We need the wall between a pump's suction water and a 1,800 W motor drive. Allow 3% of that as heat, 54 W. Let z run forward along the shaft from the pump flange's face.

The pump flange is 108 mm across, recessed 88.04 mm by 2.2 deep, with M4 clearance holes at radius 50, ±51 and ±129 degrees. The motor housing lands at z = 6: bore 87.4 mm, the same bolt radius, ±63 and ±117 degrees. An 87 x 2 O-ring keeps the sea out of this joint, in a step 92.6 mm across and 1.5 deep in the housing's mouth. An 85 mm circuit board lies on a soft pad at z = 10, with M3 screws at radius 37.5: 33, 147, 240 and 300 degrees.

On the shaft sit a 6000 bearing, z = 0.5 to 8.5, whose outer ring must float, and a 12 mm sleeve back to z = −15.5 for two 12 x 22 x 6 lip seals. A 5 mm hose passes at x = 50. A zinc anode screws on at x = 37. Behind the plate, 25 mm of radius is free to z = −30. Sea water; 1,200 a year.

Heat has to cross this wall while sea water stays on one side, so it's aluminium 6061, turned and hard anodised. The middle is 12 mm thick. Over the 5,100 mm² of metal behind the board, 54 W loses less than 1 K.

Bearing, seals and both spigots share the shaft's axis, which is why turning suits the part. The aft spigot is 87.96 mm and centres the pump; the front one is 87.34 mm and centres the motor housing. The flange between them is 6 mm thick and tapped M4 right through for both sets of screws.

The two lip seals don't fit into 12 mm beside the bearing. They sit in a nose 34 mm across that reaches back into the water. The bearing's pocket is 0.5 mm deeper than the bearing needs, so its outer ring can float.

The M3 and anode threads are blind, because a through hole would let the sea in.

Hard anodising insulates, so with the coat all over, the zinc can't protect the plate. So the anode's thread and a 10 mm circle round it are masked before anodising; the 12 mm anode then covers the bare metal.

CAD program (CadQuery, mm):

```python
"""Cold plate. Its wet side closes the pump chamber and cools the drive.

The pump flange's face, z = 0 in the brief, is at z = 283 here.
"""

import math
import cadquery as cq

CHAMBER_Z1 = 283
COOLING_D = 5
COOLING_X = 50
POD_D, POD_BOLT_R, CHAMBER_BOLT_ANGLE, POD_BOLT_ANGLE = 108, 50, 51, 63
SPIGOT_D, SPIGOT_L = 88, 2  # centres the pump on the shaft
COLD_Z0 = CHAMBER_Z1
COLD_Z1 = COLD_Z0 + 6
COLD_TOP = COLD_Z1 + 4
NOSE_D = 34
LIP_SEAL_D = 22
LIP_SEAL_W = 6
ANODE_X = 37
ANODE_TAP = 6.5
PUMP_BEARING = (10, 26, 8)
CIRCLIP_T = 1
BEARING_FLOAT = 0.5
PUMP_BEARING_Z = COLD_TOP - PUMP_BEARING[2] - CIRCLIP_T - BEARING_FLOAT
LIP_SEAL_Z = PUMP_BEARING_Z - 1 - 2 * LIP_SEAL_W
DRUM_BORE = 87.4
DRIVE_SCREW_R = 37.5
DRIVE_SCREW_ANGLES = (33, 147, 240, 300)


def polar(r, degrees):
    return (r * math.cos(math.radians(degrees)), r * math.sin(math.radians(degrees)))


def four(x, y):
    return [(x, y), (-x, y), (-x, -y), (x, -y)]


def turned(corners):
    """A half section of radii and heights, revolved about z."""
    return cq.Workplane("XZ").polyline(corners).close().revolve(360, (0, 0, 0), (0, 1, 0))


def tapped(d, pitch, depth):
    """A blind tapped hole, down from z = 0, drilled two pitches deeper."""
    core = (d - pitch) / 2
    return turned([(0, 0), (d / 2, 0), (d / 2, -depth), (core, -depth), (core, -depth - 2 * pitch), (0, -depth - 2 * pitch - 0.6 * core)])


CHAMBER_BOLTS = four(*polar(POD_BOLT_R, CHAMBER_BOLT_ANGLE))
POD_BOLTS = four(*polar(POD_BOLT_R, POD_BOLT_ANGLE))
DRIVE_SCREWS = [polar(DRIVE_SCREW_R, a) for a in DRIVE_SCREW_ANGLES]
ANODE = (ANODE_X, 0, COLD_Z0 - SPIGOT_L)


def cold_plate_section():
    seal, bearing, nose, spigot, pilot = LIP_SEAL_D / 2, PUMP_BEARING[1] / 2, NOSE_D / 2, DRUM_BORE / 2 - 0.03, SPIGOT_D / 2 - 0.02
    z0, wet, floor = LIP_SEAL_Z - 2, COLD_Z0 - SPIGOT_L, PUMP_BEARING_Z - BEARING_FLOAT
    return [(7, z0), (nose - 3, z0), (nose, z0 + 3), (nose, wet), (pilot - 0.5, wet), (pilot, wet + 0.5), (pilot, COLD_Z0), (POD_D / 2 - 0.5, COLD_Z0), (POD_D / 2, COLD_Z0 + 0.5),
            (POD_D / 2, COLD_Z1), (spigot, COLD_Z1), (spigot, COLD_TOP - 0.8), (spigot - 0.5, COLD_TOP), (bearing + 0.4, COLD_TOP), (bearing, COLD_TOP - 0.4), (bearing, floor),
            (seal + 0.4, floor), (seal, floor - 0.5), (seal, LIP_SEAL_Z), (7, LIP_SEAL_Z)]


part = (
    turned(cold_plate_section())
    .copyWorkplane(cq.Workplane("XY", origin=(0, 0, COLD_Z1)))
    .pushPoints(CHAMBER_BOLTS + POD_BOLTS)
    .hole(4, COLD_Z1 - COLD_Z0)  # M4
    .pushPoints([(COOLING_X, 0)])
    .hole(COOLING_D + 0.5, COLD_Z1 - COLD_Z0)
)
for x, y in DRIVE_SCREWS:
    part = part.cut(tapped(3, 0.5, 6.4).translate((x, y, COLD_TOP)))
part = part.cut(tapped(4, 0.7, ANODE_TAP).rotate((0, 0, 0), (1, 0, 0), 180).translate(ANODE))  # masked before anodising, with a 10 mm circle round it

result = part
```
